Background: the riser of a 10 m robot track comes in two sections that are joined on site with hand tools. Each section ends in one of these flanges.

- The section's end is 800 mm wide and 416 high. Measured from its middle and lower edge, four tubes 100 wide and 60 high end at ±350, at heights 30 and 371. A 15 mm strip lies on each upper one. Against the flange's back also stand a post 100 wide between the upper and lower tube of each side, and two cross tubes 60 high, level with the four; they leave an opening 600 wide and 281 high for bolts and dowels.
- The flange mates with an identical one, turned half round about the vertical.
- The sections must come back into line after transport.
- The joint may have to pass 80 kN lengthwise when the carriage hits its end stop.
- No fastener may stand outside the frame's outline.
- Two for each track, 120 a year.

The flange covers the whole end, 800 × 416, so that all four tubes can be welded to it and both strips end against it. It is laser-cut from 20 mm S235. The bolt and dowel holes are drilled and reamed after the frame is welded, since welding would pull them out of place.

Four M16 bolts take 20 kN each. They stand at ±260, between the tubes, where a spanner reaches them and nothing projects from the frame. The nearest of the four tubes is about 60 mm away and the plate bends over that distance, hence the 20 mm thickness.

Two 12 mm dowels at ±260, height 200, bring the sections back into line. One hole is reamed 0.02 under size and keeps its dowel; the other is to size. With the mate turned round, a tight hole always meets a sliding one. A 440 × 220 window removes steel that carries little.

The model, in FreeCAD:

```python
"""Joint plate, drawn lying down: x runs from its middle, y up from its lower edge (the z of the hole lists)."""

import FreeCAD as App
import Part
from FreeCAD import Vector

SIDES = (-1, 1)
CLEAR = {5: 5.5, 6: 6.6, 8: 9, 10: 11, 12: 13.5, 16: 17.5}
DOWEL_PRESS = 0.02  # the hole that keeps a dowel is reamed so much under size, the other one H7
RISER_W, RISER_TOP = 800, 436
CHORD_H = 60
FOOT_T = 20
STRIP_T = 15
JOINT_T = 20
RISER_H = RISER_TOP - FOOT_T
WINDOW_H = RISER_H - STRIP_T - 2 * CHORD_H
JOINT_WINDOW = (440, 220)
JOINT_BOLTS = [(s * 260, z) for s in SIDES for z in (110, 295)]  # M16
JOINT_DOWELS, JOINT_DOWEL_D = [(s * 260, 200) for s in SIDES], 12
JOINT_DOWEL_HOLES = (JOINT_DOWEL_D - DOWEL_PRESS, JOINT_DOWEL_D)  # each section keeps one dowel


def pierce(shape, d, places):
    """Round holes through the plate."""
    return shape.cut([Part.makeCylinder(d / 2, JOINT_T, Vector(x, y, 0)) for x, y in places])


plate = Part.makeBox(RISER_W, RISER_H, JOINT_T, Vector(-RISER_W / 2, 0, 0))

w, h = JOINT_WINDOW
window = Part.makeBox(w, h, JOINT_T, Vector(-w / 2, CHORD_H + WINDOW_H / 2 - h / 2, 0))
window = window.makeFillet(JOINT_T, [e for e in window.Edges if e.BoundBox.ZLength > JOINT_T / 2])
plate = plate.cut(window)

plate = pierce(plate, CLEAR[16], JOINT_BOLTS)
for d, place in zip(JOINT_DOWEL_HOLES, JOINT_DOWELS):
    plate = pierce(plate, d, [place])

result = plate
Part.show(result)
```
